Between the two locker tiers of a delivery robot lies a deck: 300 a year, indoors, its front edge in view.

Datum: cabinet centre, x across, y to the rear. The cabinet is 460 x 510 mm with R65 corners.

It rests on the lower tier's side flanges, x = ±181 to ±202; a partition at x = 0 ends 0.5 mm lower. M4 screws go down into that tier at (±193.5, -129 and 151). The upper tier is held by M4 screws from above at (±193.5, -99 and 121).

Trim round sides and rear takes M4 screws at (±217, -172.5, -112 and 128), (±213.9, 207.8) and (±182.8, 238.9). Behind y = -184 leave 4 mm at the sides and rear for it.

Uprights pass at (±198, -174.5), 20 x 16 mm, and (±140, 245.5), 32 x 16 mm. Cables need |x| < 100 behind y = 210, and oval grommets, 8 x 42 mm, at (±193.5, 11) and (0, -205).

Bounding load: 20 kg at the middle.

The side flanges are 362 mm apart, and that span sets the thickness. With 200 N at the middle of a 390 mm deep strip, a 4 mm plate sees 17 MPa. It would sag 1.4 mm, but meets the partition after 0.5 mm.

I laser cut it from 5052-H32 and powder coat it white. Four millimetres also holds M4 threads of nearly six turns, so the trim and the upper tier screw straight into the deck. The screws down into the lower tier get 4.5 mm clear holes.

In front, the edge follows the cabinet's full outline with its R65 corners, because it shows between the doors. Behind y = -184 it steps in to x = ±226 for the trim.

The front uprights pass through holes 1 mm larger than the bars, and the rear ones through open notches, so the deck can be lowered over them. A recess at the rear keeps the cable duct open from tier to tier.

The part in build123d (millimetres):

```python
"""Mid deck."""

from math import acos, cos, radians, sin, tan
from build123d import *

WIDTH, DEPTH, CORNER_R = 460, 510, 65
HALF_W, HALF_D = WIDTH / 2, DEPTH / 2
CORNER_X, CORNER_Y = HALF_W - CORNER_R, HALF_D - CORNER_R
SHEET = 1.5
SIDES = (-1, 1)
CLEAR = {3: 3.4, 4: 4.5, 5: 5.5, 6: 6.6, 8: 9, 10: 11}
MID_T = 4
FRAME_Y = -185.5
BAY_Y = FRAME_Y + SHEET
BAY_D = 390
BAY_MID = BAY_Y + BAY_D / 2
FLANGE_X, FLANGE_SCREW_Y, FOOT_SCREW_Y, LEAD_SLOT = 193.5, 140, 110, (8, 42, 3)
DECK_SCREWS = [(x * FLANGE_X, BAY_MID + y * FLANGE_SCREW_Y) for x in SIDES for y in SIDES]
FOOT_SCREWS = [(x * FLANGE_X, BAY_MID + y * FOOT_SCREW_Y) for x in SIDES for y in SIDES]
FRONT_BAR = (20, 16)
REAR_BAR = (32, 16)
FRONT_BAR_X, FRONT_BAR_Y = 198, BAY_Y + SHEET + FRONT_BAR[1] / 2
REAR_BAR_X = 140
REAR_BAR_Y = HALF_D - SHEET - REAR_BAR[1] / 2
UPRIGHTS = [(s * x, y) for x, y in ((FRONT_BAR_X, FRONT_BAR_Y), (REAR_BAR_X, REAR_BAR_Y)) for s in SIDES]
MID_HALF = 226
STRIP_Y = -161
STRIP_END = 177
STRIP_SCREW_X, STRIP_SCREW_Y = 217, 120
STRIP_MID, CAP_MID = (STRIP_Y + STRIP_END) / 2, (STRIP_Y + BAY_Y) / 2
CORNER_SCREWS = [(CORNER_X + 52 * cos(radians(a)), CORNER_Y + 52 * sin(radians(a))) for a in (20, 70)]
LATCH_LEAD_Y = -205


def discs(points, d, plane=Plane.XY):
    with BuildSketch(plane) as sketch:
        with Locations(*points):
            Circle(d / 2)
    return sketch.sketch


def pads(points, w, h, r=0, plane=Plane.XY):
    with BuildSketch(plane) as sketch:
        with Locations(*points):
            RectangleRounded(w, h, r) if r else Rectangle(w, h)
    return sketch.sketch


def outline(corners, plane=Plane.XY):
    """A closed outline through corners (x, y), or (x, y, radius) where it is rounded."""
    runs = []
    for before, corner, after in zip(corners[-1:] + corners[:-1], corners, corners[1:] + corners[:1]):
        p, r = Vector(*corner[:2]), corner[2] if len(corner) > 2 else 0
        a, b = (Vector(*before[:2]) - p).normalized(), (Vector(*after[:2]) - p).normalized()
        half = acos(max(-1, min(1, a.dot(b)))) / 2
        runs.append((p + a * (r / tan(half)), p + (a + b).normalized() * (r / sin(half) - r), p + b * (r / tan(half))) if r else (p,))
    edges = []
    for run, following in zip(runs, runs[1:] + runs[:1]):
        if len(run) == 3:
            edges.append(Edge.make_three_point_arc(*run))
        if (run[-1] - following[0]).length > 1e-6:
            edges.append(Edge.make_line(run[-1], following[0]))
    face = Face(Wire(edges))
    return plane * (face if face.normal_at().Z > 0 else -face)


def mirrored(half):
    """The corners of a whole outline from those of its right half."""
    return half + [(-x, *rest) for x, *rest in reversed(half)]


def deck(front_inset, half_width, rear_corner):
    """The deck's outline: the wide ledge in front of y = BAY_Y, and the narrower part behind it."""
    x, y = HALF_W - front_inset, HALF_D - front_inset
    return outline(mirrored([(x, -y, CORNER_R - front_inset), (x, BAY_Y), (half_width, BAY_Y), *rear_corner]))


LEAD_SLOTS = [*(Pos(s * FLANGE_X, BAY_MID) for s in SIDES), Pos(0, LATCH_LEAD_Y) * Rot(0, 0, 90)]  # lamps, latches
STRIP_SCREWS = [(STRIP_SCREW_X, STRIP_MID + s * STRIP_SCREW_Y) for s in SIDES] + [(STRIP_SCREW_X, CAP_MID)]

notch, back = REAR_BAR[0] / 2 + 0.5, HALF_D - HALF_W + MID_HALF
rear = [(MID_HALF, back, MID_HALF - CORNER_X), (REAR_BAR_X + notch, back), (REAR_BAR_X + notch, REAR_BAR_Y - REAR_BAR[1] / 2 - 0.5), (100, REAR_BAR_Y - REAR_BAR[1] / 2 - 0.5), (100, BAY_Y + BAY_D + 4, 6)]
with BuildPart() as part:
    extrude(deck(0, MID_HALF, rear), MID_T)
    extrude(pads(UPRIGHTS[:2], FRONT_BAR[0] + 1, FRONT_BAR[1] + 1), MID_T, mode=Mode.SUBTRACT)
    extrude(discs(DECK_SCREWS, CLEAR[4]), MID_T, mode=Mode.SUBTRACT)
    extrude(discs([(s * x, y) for s in SIDES for x, y in STRIP_SCREWS + CORNER_SCREWS] + FOOT_SCREWS, 4), MID_T, mode=Mode.SUBTRACT)
    extrude(pads(LEAD_SLOTS, *LEAD_SLOT), MID_T, mode=Mode.SUBTRACT)

result = part.part
```
